A photographer sets the iris of a lens by pushing this ring round with one finger.

Places are radius/angle from the lens axis, anticlockwise seen from the film, with the iris wide open. The ring turns 34° clockwise from there, over five stops.

- It turns on a hub 38.3 mm across, under a flange 39.4 mm across, in a gap 0.95 mm high.
- Two 1 mm pins at 20.2/234 and 20.2/241 carry its motion to the iris.
- A sprung click pin, 1.5 mm across with a pointed tip, presses from below with 1 N at 27/196.5. It must hold every half stop, 3.4° apart.
- Two fixed screw heads, 2.7 mm across, stand in the ring's own plane at 26.2/135 and 26.2/324.
- A plastic finger grip hangs below, on a 1.6 mm screw at 33.2/288.8, whose countersunk head, 2.4 mm across, must lie flush. A channel in the grip takes the arm and keeps the grip from turning; it is 4.1 mm wide at radius 29 and 3.3 mm at 37.2.
- Outdoor use, bare hands. 1,000 a year.

The gap allows one flat piece, so I laser cut the ring from 0.8 mm hard stainless spring steel 301, countersink its screw hole, tumble it and nickel it. Hard sheet resists the click pin, which rubs the same notches at every change of stop.

The bore is 38.5 mm, 0.2 mm over the hub, and the flange laps it by 0.45 mm to keep it down. Two 1.05 mm holes fit over the iris pins.

Most of the ring is only 48 mm across, which passes inside the fixed screw heads by 0.85 mm. It widens to 55.6 mm for the click. That arc has 14 notches, 3.4° apart, of which the click uses 11 and the last three are spare. Its leading end tapers off over 22°, still clear of the head at 135° when the iris is closed.

The arm narrows from 6.4 to 3.2 mm and ends at radius 37.2. Its countersunk hole leaves about 0.6 mm of steel on each side of the screw's head.

The model, in FreeCAD:

```python
"""Aperture ring."""

from math import cos, radians, sin

import FreeCAD as App
import Part
from FreeCAD import Vector

PIN = 1.0
SCREW_HOLE = 1.7
HEAD = 2.4
THICK = 0.8
PLAY = 0.05
HUB_R = 19.15
STEP, POINTER_AT, TIMES, STOPS, SET_TIME = 6.8, 268.4, 11, 6, 5
TIME_TICKS = [POINTER_AT + STEP * (k - SET_TIME) for k in range(TIMES)]
STOP_TICKS = TIME_TICKS[3:3 + STOPS]
APERTURE_AT = STOP_TICKS[-1]
RING_R = 27.8
APERTURE_RING_R = 24
COUPLING_PINS, SERRATIONS = [(20.2, 234), (20.2, 241)], 14
APERTURE_CLICK = (27, 196.5)
APERTURE_SCREW_R = 33.2

ORIGIN = Vector(0, 0, 0)
Z = Vector(0, 0, 1)


def polar(radius, angle, z=0):
    return Vector(radius * cos(radians(angle)), radius * sin(radians(angle)), z)


def plate(edges):
    return Part.Face(Part.Wire(edges)).extrude(Z * THICK)


first, last = APERTURE_CLICK[1] - 2.5, 250
middle = (first + last) / 2

band_start = polar(APERTURE_RING_R, first - 22)
band_end = polar(APERTURE_RING_R, last + 6)
click_band = plate([
    Part.LineSegment(band_start, polar(RING_R, first)).toShape(),
    Part.Arc(polar(RING_R, first), polar(RING_R, middle), polar(RING_R, last)).toShape(),
    Part.LineSegment(polar(RING_R, last), band_end).toShape(),
    Part.LineSegment(band_end, polar(HUB_R, last)).toShape(),
    Part.Arc(polar(HUB_R, last), polar(HUB_R, middle), polar(HUB_R, first)).toShape(),
    Part.LineSegment(polar(HUB_R, first), band_start).toShape(),
])

lever_points = [(23, -3.2), (29, -2), (37.2, -1.6), (37.2, 1.6), (29, 2), (23, 3.2), (23, -3.2)]
lever = plate(Part.makePolygon([Vector(x, y, 0) for x, y in lever_points]).Edges)
lever = lever.rotated(ORIGIN, Z, APERTURE_AT)

slot_r = 0.9 / 2
slot_in = APERTURE_CLICK[0]
slot_out = slot_in + 1
slot = plate([
    Part.LineSegment(Vector(slot_in, -slot_r, 0), Vector(slot_out, -slot_r, 0)).toShape(),
    Part.Arc(
        Vector(slot_out, -slot_r, 0), Vector(slot_out + slot_r, 0, 0), Vector(slot_out, slot_r, 0)
    ).toShape(),
    Part.LineSegment(Vector(slot_out, slot_r, 0), Vector(slot_in, slot_r, 0)).toShape(),
    Part.Arc(
        Vector(slot_in, slot_r, 0), Vector(slot_in - slot_r, 0, 0), Vector(slot_in, -slot_r, 0)
    ).toShape(),
])
serrations = [
    slot.rotated(ORIGIN, Z, APERTURE_CLICK[1] + k * STEP / 2) for k in range(SERRATIONS)
]

bore = Part.makeCylinder(HUB_R + 0.1, THICK)

pin_holes = [
    Part.makeCylinder((PIN + PLAY) / 2, THICK, polar(*place)) for place in COUPLING_PINS
]

ring = Part.makeCylinder(APERTURE_RING_R, THICK).multiFuse([click_band, lever])
for tool in serrations + [bore] + pin_holes:
    ring = ring.cut(tool)

screw_hole = Part.makeCylinder(SCREW_HOLE / 2, THICK, polar(APERTURE_SCREW_R, APERTURE_AT))
countersink = Part.makeCone(
    HEAD / 2, 0, HEAD / 2, polar(APERTURE_SCREW_R, APERTURE_AT, THICK), Vector(0, 0, -1)
)

result = ring.cut(screw_hole).cut(countersink).removeSplitter()
Part.show(result)
```
